A coating tester's bridge runs on two 15 mm profile rails, 520 mm long, and needs a common bed under rails and ball screw. From the bed's left end and centre line, the rails lie at y ±62 with nine M4 screws each, at 60 pitch from x 37. The screw's supports stand at x 75.5 (four M5 at ±6.5, ±23) and x 515 (two M5 at ±23), at one level with the rails. Six lands, 24 × 10 mm, with M5 threads carry the bed at x 20, 273 and 525, y ±80. An upright plate closes each end, 541 apart inside, held by four M5 at y ±40 and ±72. Three switches at x 112, 152 and 483, y 35, take M3 at ±8. Two cable clips at x 230 and 375, y 30, take one M3 each. The bridge weighs 120 N and is pushed with 136 N. The housing leaves 226 mm of width. Sixty a year.

Rails, screw supports and end plates must agree in height, so I mill all their seats at one level in one set-up. Flat aluminium bar, 180 × 10 mm, needs little other cutting, and anodising protects it.

The rail seats are 15.2 mm wide and 1 mm deep; their walls line up the rails. At each end a step at the same level takes the end plate's rebate. The land screws are sunk by 5.5 mm.

Between lands the span is 253 mm. At 9 mm thickness the plate alone has I = 180 × 9³/12 = 10,900 mm⁴ and would sag 120 × 253³/(48 × 69,000 × 10,900) = 0.05 mm. The bolted steel rails add more stiffness than the plate has, and bring this to about 0.02 mm. The end screws enter a 9 mm edge at mid-height, 12 mm deep, with 2 mm of metal above and below the thread.

CAD program (CadQuery, mm):

```python
"""Bed.

Its left end lies at x = 115, so take 115 off each x here to get the brief's.
Y = 0 is its centre line, and its underside lies at z = 1, on the lands.
"""

import cadquery as cq

PITCH = {2: 0.4, 3: 0.5, 4: 0.7, 5: 0.8, 6: 1.0, 8: 1.25, 10: 1.5}
CLEAR = {2: 2.4, 3: 3.4, 4: 4.5, 5: 5.5, 6: 6.6, 8: 9.0}
COUNTERBORE = {3: 6.5, 4: 8.0, 5: 9.5, 6: 11.0}
DRILL_POINT = 0.18  # height of a 140 degree point, in diameters


def grid(us, vs):
    return [(u, v) for u in us for v in vs]


def spaced(count, pitch, centre=0):
    return [centre + pitch * (k - (count - 1) / 2) for k in range(count)]


def pair(half, centre=0):
    return [centre - half, centre + half]


RIB_Y = 80
LAND_H = 1
BED_SCREWS_X = [135, 388, 640]
BED_X, BED_W, BED_T = (115, 660), 180, 10
BED_TOP = LAND_H + BED_T
RAIL_Y = 62
RAIL_Z = BED_TOP - 1
RAIL_X = 392
REBATE, RELIEF = 2, 1  # each end plate's rebate laps 2 over the bed's end; the step runs on by 1, to stand clear
WALLS_X = (BED_X[0] + REBATE, BED_X[1] - REBATE)
END_PLATE_SCREWS = pair(40) + pair(72)
RAIL_HOLES = spaced(9, 60)  # size 15 profile rail
FIXED_X = 190.5
FLOATING_X = 630
FIXED_L = 25
FLOATING_L = 20
SUPPORT_W = 60
FIXED_HOLES, FLOATING_HOLES = grid(pair(6.5), pair(23)), grid([0], pair(23))
BRACKET = (40, 52, 40)
CARRIAGE_X, STROKE, PARK = 504, (-255, 45), 72  # middle of the bridge's carriage as drawn; from there, its coating stroke and its parking place
LIMIT_PAST = 2
LIMITS_X = (CARRIAGE_X + STROKE[0] - LIMIT_PAST - BRACKET[0] / 2, CARRIAGE_X + PARK + LIMIT_PAST + BRACKET[0] / 2)
SENSORS = grid([LIMITS_X[0], LIMITS_X[0] + 40, LIMITS_X[1]], [35])
BED_CLIPS = grid([345, 490], [30])
SENSOR_HOLES = [(x + dx, y) for x, y in SENSORS for dx in pair(8)]


def shifted(spots, by):
    return [(u + by[0], v + by[1]) for u, v in spots]


def block(x0, x1, y0, y1, z0, z1):
    return cq.Workplane("XY", origin=(x0, y0, z0)).box(x1 - x0, y1 - y0, z1 - z0, centered=False)


def tapped_hole(size, depth):
    """A blind tapped hole, running from the origin along +x."""
    pitch = PITCH[size]
    drill = size - pitch
    drilled = depth + 2 * pitch
    return (
        cq.Workplane("XY")
        .polyline([
            (0, 0),
            (0, size / 2),
            (depth, size / 2),
            (depth, drill / 2),
            (drilled, drill / 2),
            (drilled + drill * DRILL_POINT, 0),
        ])
        .close()
        .revolve(360, (0, 0, 0), (1, 0, 0))
    )


BED_HOLES = grid(BED_SCREWS_X, pair(RIB_Y))
RAIL_SCREWS = grid([RAIL_X + x for x in RAIL_HOLES], pair(RAIL_Y))
SUPPORT_HOLES = shifted(FIXED_HOLES, (FIXED_X, 0)) + shifted(FLOATING_HOLES, (FLOATING_X, 0))
BED_END_HOLES = grid(END_PLATE_SCREWS, [(LAND_H + RAIL_Z) / 2])


def make_bed():
    bed = block(*BED_X, -BED_W / 2, BED_W / 2, LAND_H, RAIL_Z).union(
        block(WALLS_X[0] + RELIEF, WALLS_X[1] - RELIEF, -BED_W / 2, BED_W / 2, RAIL_Z, BED_TOP)
    )
    for y in pair(RAIL_Y):  # rail seats
        bed = bed.cut(block(*BED_X, y - 7.6, y + 7.6, RAIL_Z, BED_TOP))
    for x, length in ((FIXED_X, FIXED_L), (FLOATING_X, FLOATING_L)):  # seats of the screw's supports
        seat = (
            cq.Workplane("XY", origin=(x, 0, RAIL_Z))
            .box(length + 8, SUPPORT_W + 8, BED_TOP - RAIL_Z, centered=(True, True, False))
            .edges("|Z")
            .fillet(6.5)
        )
        bed = bed.cut(seat)
    bed = (
        bed.faces(">Z")
        .workplane(origin=(0, 0, BED_TOP))
        .pushPoints(RAIL_SCREWS)
        .hole(4)
        .pushPoints(SUPPORT_HOLES)
        .hole(5)
        .pushPoints(SENSOR_HOLES + BED_CLIPS)
        .hole(3)
        .pushPoints(BED_HOLES)
        .cboreHole(CLEAR[5], COUNTERBORE[5], 5.5)
    )
    from_left = tapped_hole(5, 12)
    from_right = from_left.mirror("YZ")
    for y, z in BED_END_HOLES:
        bed = bed.cut(from_left.translate((BED_X[0], y, z)))
        bed = bed.cut(from_right.translate((BED_X[1], y, z)))
    return bed


result = make_bed()
```
